Fingers, tools and drips must be kept off a drone's power board, which carries 44 V and up to 240 A. The board is 68 by 96 mm, with parts up to 24 mm high and screws 4 mm in from each corner, which may hold this part too. From the board's middle, the two poles lie at x = ±9 mm; each has two studs, at y = 36 and 22.5 mm, and on them a right-angle lug whose barrel stands upright at y = 46 mm with a lead 8.5 mm thick, and which must come off without cutting the lead. All other leads leave from under the board. The board gets warm. Forty are needed a year.

This is a light box that insulates and lets heat out, so I print it in PA12 powder, with 0.8 mm walls and roof and 27 mm of height inside.

It uses the board's own four screws. Each corner is cut in, down to a foot 1.5 mm thick, so the screw's head stays reachable from above while a wall still closes the box behind it.

The lugs decide the front. Each pole has a slot 10.5 mm wide, open at the end wall and through the roof, so the lid lifts off over barrel and lead. But the slots leave the barrels bare: their middles lie only 2.8 mm inside the end wall's outer face, so barrels 8 mm thick stand 1.2 mm out of it, where a finger can touch them and a tool can bridge them, and drips come in round the leads. So each barrel gets a heat-shrink sleeve before the board is live, at most 0.8 mm thick to pass the slot, from the lead's insulation down to the barrel's foot, but not under the lug, which must lie flat on the board's copper. Once the nuts are tight, any copper still bare under the slots gets a coat of insulating varnish. Between the poles stands a wall 1.2 mm thick and 32 long, which keeps a loose lug or a tool from bridging them. It reaches down to 0.5 mm above the board, since through a gap of 5 mm a loose nut or washer can slip under it and short the poles. I ask the board's designer to keep a strip 3 mm wide under this wall free of parts.

Five slots, 3 mm wide and 12 high, in each side wall let warm air out. They are in the sides and not in the roof, so that they let no drips onto the copper.

CAD program (build123d, mm):

```python
"""Power lid. Keeps fingers, tools and rain off the studs and the 44 V copper, but for the lugs' barrels, which have sleeves; the board's four screws hold it."""

from build123d import *

BOARD_W = 68
POWER_L = 96
POWER_SOCKETS = {"plus": (9, 46), "minus": (-9, 46), "service": (28, -7), "rotor 0": (5.5, 8), "rotor 1": (16.5, 8), "rotor 2": (-5.5, 8), "rotor 3": (-16.5, 8), "piston": (-18, -12), "converter": (4, -12), "5 V": (18, -12)}  # from the board's middle
LUG_WAY = 10.5
LID_H, LID_WALL, LID_FOOT = 27, 0.8, 1.5
ADD = Mode.ADD
CUT = Mode.SUBTRACT
UP = (Align.CENTER, Align.CENTER, Align.MIN)
SIDES = (1, -1)


def four(x, y, about=(0, 0)):
    return [(about[0] + i * x, about[1] + j * y) for i in SIDES for j in SIDES]


def rounds(d, z0, z1, places=((0, 0),), mode=ADD, on=Plane.XY):
    """Bosses or holes of one diameter, from z0 to z1 along the normal of a plane."""
    with Locations(on), Locations(*[(x, y, min(z0, z1)) for x, y in places]):
        Cylinder(d / 2, abs(z1 - z0), align=UP, mode=mode)


def pads(w, l, z0, z1, places=((0, 0),), r=0, mode=ADD, on=Plane.XY):
    """Pads or pockets w by l with corners of radius r, from z0 to z1 along the normal of a plane."""
    with BuildSketch(on.offset(z0)) as outline:
        with Locations(*places):
            RectangleRounded(w, l, r) if r else Rectangle(w, l)
    extrude(outline.sketch, amount=z1 - z0, dir=on.z_dir, mode=mode)


corners, barrels = four(BOARD_W / 2 - 4, POWER_L / 2 - 4), [POWER_SOCKETS[pole] for pole in ("plus", "minus")]
notches = four(BOARD_W / 2, POWER_L / 2)
with BuildPart() as lid:
    pads(BOARD_W + 2 * LID_WALL, POWER_L + 2 * LID_WALL, 0, LID_H + LID_WALL, r=2)
    with BuildSketch():
        Rectangle(BOARD_W, POWER_L)
        with Locations(*notches):
            RectangleRounded(15 + 2 * LID_WALL, 15 + 2 * LID_WALL, 3 + LID_WALL, mode=CUT)
    extrude(amount=LID_H, mode=CUT)
    pads(15, 15, LID_FOOT, LID_H + LID_WALL, notches, 3, CUT)
    rounds(3.4, 0, 2, corners, CUT)
    pads(1.2, 32, 0.5, LID_H, [(0, POWER_L / 2 - 16)])  # between the poles, and so low that no loose nut or washer slips under
    pads(LUG_WAY, 2 * LUG_WAY, 0, LID_H + LID_WALL, [(x, y + LUG_WAY / 2) for x, y in barrels], 4, CUT)
    pads(BOARD_W + 4, 3, 8, 20, [(0, y) for y in range(-36, -9, 6)], mode=CUT)  # vents

result = lid.part
```
